The last moving housing of a robot wrist swings between two fork tines whose inner faces are 62 mm either side of the wrist centre, and holds a mitre gear pair, 38 mm across, in oil. On the left a reducer drives it: a 56 mm pilot with eight M5 threads on a 40 mm circle, its face 34 mm from the centre, and from 39 mm outward a fixed 86 mm body. On the right it turns on a fixed 40 mm nose with a 40 x 52 x 7 mm bearing and a 5 mm wide seal outside it. Square to that axis, the tool's reducer enters with a 66 mm body from 72 to 104 mm from the centre, where its 86 mm flange seats with eight M4 screws on a 77 mm circle. A 4 mm dowel on each screw circle clocks the joint: the left reducer's stands out of its face, 20 mm behind the centre, and the tool reducer's is pressed into the housing, on the right. With the wrist straight, a 6 mm gauge pin drops through the housing into the fixed body, 46 mm left of the centre. The fork leaves a radius of 80 mm behind. The drive's peak is 130 N m, which the end stops also put on the housing, 85 mm out. It is sprayed with release agent, IP67; 300 a year.

This is a hollow tee with three precise openings, so I cast it in A356 round a sand core and mill the seats. At 300 a year a die-casting tool would not pay.

The cross barrel is 104 mm in diameter and 120 mm long, which leaves 2 mm to each tine. On the left a 90 mm recess clears the fixed reducer body by 2 mm and leaves a 7 mm wall round it, which thins to 3 mm at the bevelled rim. At its floor an 8 mm wall takes the pilot, and the M5 screws go in from inside, through the opening on the right.

On the right one 52 mm bore, 12 mm deep, takes bearing and seal. The bearing is a light press fit.

The nose is 88 mm across, so the M4 threads have about 3 mm of metal on either side. Its round flank also meets the end stops. A lead-in cone protects the O-ring on the tool's reducer, and a plug on the barrel serves for oil.

The part in CadQuery (millimetres):

```python
"""Swing housing. The origin is the wrist centre; A5 is the axis on which the housing swings, along x, and A6 the tool's, along y."""

import math
import cadquery as cq

STOCK = 2.5
LEAD_IN = 0.5
PRESS = 0.02
PITCH = {3: 0.5, 4: 0.7, 5: 0.8, 6: 1, 8: 1.25, 10: 1.5, 16: 2}
CLEARANCE = {3: 3.4, 4: 4.5, 5: 5.5, 6: 6.6, 8: 9, 10: 11}
POINT = math.tan(math.radians(20))
CONE_DEEP, CONE_ANGLE = 2, 20  # the lead-in of a bore that a pilot with an O-ring enters: its mouth is wider than the ring
CONE_WIDE = CONE_DEEP * math.tan(math.radians(CONE_ANGLE))
SMALL_PIN, RING_PIN_LENGTH, PIN_SLIP = 4, 10, 0.02
GAUGE = 6


def polar(radius, degrees):
    return radius * math.cos(math.radians(degrees)), radius * math.sin(math.radians(degrees))


def ring(count, diameter, start=0):
    return [polar(diameter / 2, start + 360 * k / count) for k in range(count)]


PLUG_THREAD = 10
PLUG_SEAT = 16
PLUG_DEPTH = 11
BEARINGS = {"6808": (40, 52, 7)}
SWING_PLUG = (10, 0, 50)
SWING_PLUG_DEEP = 28
A5_CASE = 86
A6_CASE = 66
UNIT_OUTPUT = 56
SWING_RADIUS, SWING_SIDE, SWING_NOSE, SWING_END = 52, 60, 88, 104
A5_OUTPUT_FACE, A5_WALL, A5_RECESS = 34, 26, 90
PIVOT_SEAL = (40, 52, 5)
PIVOT_BEARING = SWING_SIDE - PIVOT_SEAL[2] - BEARINGS["6808"][2]
A6_FLANGE_THICK = 8
A6_CASE_FOOT = 72
A5_GAUGE_AT = 46

# section planes: the radius runs along their x, the axis along their y
A5_BODY = cq.Plane(origin=(0, 0, 0), xDir=(0, 1, 0), normal=(0, 0, -1))
A5_BORES = cq.Plane(origin=(0, 0, 0), xDir=(0, -1, 0), normal=(0, 0, 1))  # on the side away from the nose


def turn(section, profile):
    """The solid of a (radius, height) profile about the section plane's y axis."""
    return cq.Workplane(section).polyline(profile).close().revolve(360, (0, 0), (0, 1))


def sink(plane, points, profile):
    """The same hole at each point."""
    hole = turn("XZ", profile).val()
    return cq.Workplane(plane).pushPoints(points).eachpoint(lambda place: hole.moved(place), True)


def drill(plane, points, diameter, depth, point=0):
    return sink(plane, points, [(0, 0), (diameter / 2, 0), (diameter / 2, -depth), (0, -depth - point * diameter / 2)])


def thread_profile(size, pitch, thread, drilled, point):
    core = (size - pitch) / 2
    return [(0, 0), (size / 2, 0), (size / 2, -thread), (core, -thread), (core, -drilled), (0, -drilled - point * core)]


# the body: a drum about A5 and a nose about A6, blended
shoulder = SWING_SIDE + STOCK - 7
rim = SWING_RADIUS - (SWING_SIDE - shoulder) * 7 / 8
drum = (
    cq.Sketch()
    .polygon([
        (0, -SWING_SIDE),
        (rim, -SWING_SIDE),
        (SWING_RADIUS, -shoulder),
        (SWING_RADIUS, shoulder),
        (rim, SWING_SIDE),
        (0, SWING_SIDE),
        (0, -SWING_SIDE),
    ])
    .vertices(">X")
    .fillet(8)
)
nose = turn("XY", [
    (0, 0),
    (SWING_NOSE / 2 - 1, 0),
    (SWING_NOSE / 2 - 1, 52),
    (SWING_NOSE / 2, 66),
    (SWING_NOSE / 2, SWING_END),
    (0, SWING_END),
])
swing = (
    cq.Workplane(A5_BODY)
    .placeSketch(drum)
    .revolve(360, (0, 0), (0, 1))
    .union(nose)
    .edges("not (%LINE or %CIRCLE)")
    .fillet(6)
)

# the recess of the A5 unit and the seat of its output
step = A5_OUTPUT_FACE + 3
output = UNIT_OUTPUT / 2
swing = swing.cut(turn(A5_BORES, [
    (0, -SWING_SIDE),
    (A5_RECESS / 2, -SWING_SIDE),
    (A5_RECESS / 2, -step),
    (output + LEAD_IN, -step),
    (output, -step + LEAD_IN),
    (output, -A5_OUTPUT_FACE),
    (0, -A5_OUTPUT_FACE),
]))

# the seat of the pivot bearing and the cavity behind it
seat = (BEARINGS["6808"][1] - PRESS) / 2
cavity = (BEARINGS["6808"][1] - 1) / 2
swing = swing.cut(turn(A5_BORES, [
    (0, -A5_WALL),
    (cavity, -A5_WALL),
    (cavity, PIVOT_BEARING),
    (seat, PIVOT_BEARING),
    (seat, SWING_SIDE - LEAD_IN),
    (seat + LEAD_IN, SWING_SIDE),
    (0, SWING_SIDE),
]))

# the cast throat of the nose and the bore of the A6 case
cross, throat = BEARINGS["6808"][1] / 2 - STOCK, A6_CASE / 2 - STOCK
swing = swing.cut(turn("XY", [
    (0, 0),
    (cross - 2, 0),
    (cross - 2, 36),
    (throat, 52),
    (throat, A6_CASE_FOOT - 2),
    (A6_CASE / 2, A6_CASE_FOOT - 2),
    (A6_CASE / 2, SWING_END - CONE_DEEP),
    (A6_CASE / 2 + CONE_WIDE, SWING_END),
    (0, SWING_END),
]))

# the screws and the dowel of the A5 output
wall = cq.Plane(origin=(-A5_WALL, 0, 0), xDir=(0, 1, 0), normal=(1, 0, 0))
grip = A5_OUTPUT_FACE - A5_WALL
swing = swing.cut(drill(wall, ring(8, 40, 22.5), CLEARANCE[5], grip))
swing = swing.cut(drill(wall, [polar(20, 180)], SMALL_PIN + PIN_SLIP, grip))

# the dowel and the screws of the A6 case
end = cq.Plane(origin=(0, SWING_END, 0), xDir=(1, 0, 0), normal=(0, 1, 0))
thread_depth = math.ceil(16 - A6_FLANGE_THICK + 1.5 * PITCH[4])
drill_depth = thread_depth + 2 * PITCH[4]
swing = swing.cut(drill(end, [polar(38.5, 0)], SMALL_PIN - PRESS, RING_PIN_LENGTH / 2 + 1, POINT))
swing = swing.cut(sink(end, ring(8, 77, 22.5), thread_profile(4, PITCH[4], thread_depth, drill_depth, POINT)))

# the oil port
plug = cq.Workplane("XY", origin=SWING_PLUG)
swing = swing.cut(plug.circle(PLUG_SEAT / 2).extrude(15))
swing = swing.cut(sink(plug.plane, [(0, 0)], thread_profile(PLUG_THREAD, 1, PLUG_DEPTH, SWING_PLUG_DEEP, POINT)))

# the gauge hole of A5
gauge = cq.Workplane("XY", origin=(-A5_GAUGE_AT, 0, SWING_RADIUS))
swing = swing.cut(gauge.circle(GAUGE / 2).extrude(A5_CASE / 2 - SWING_RADIUS))

result = swing
```
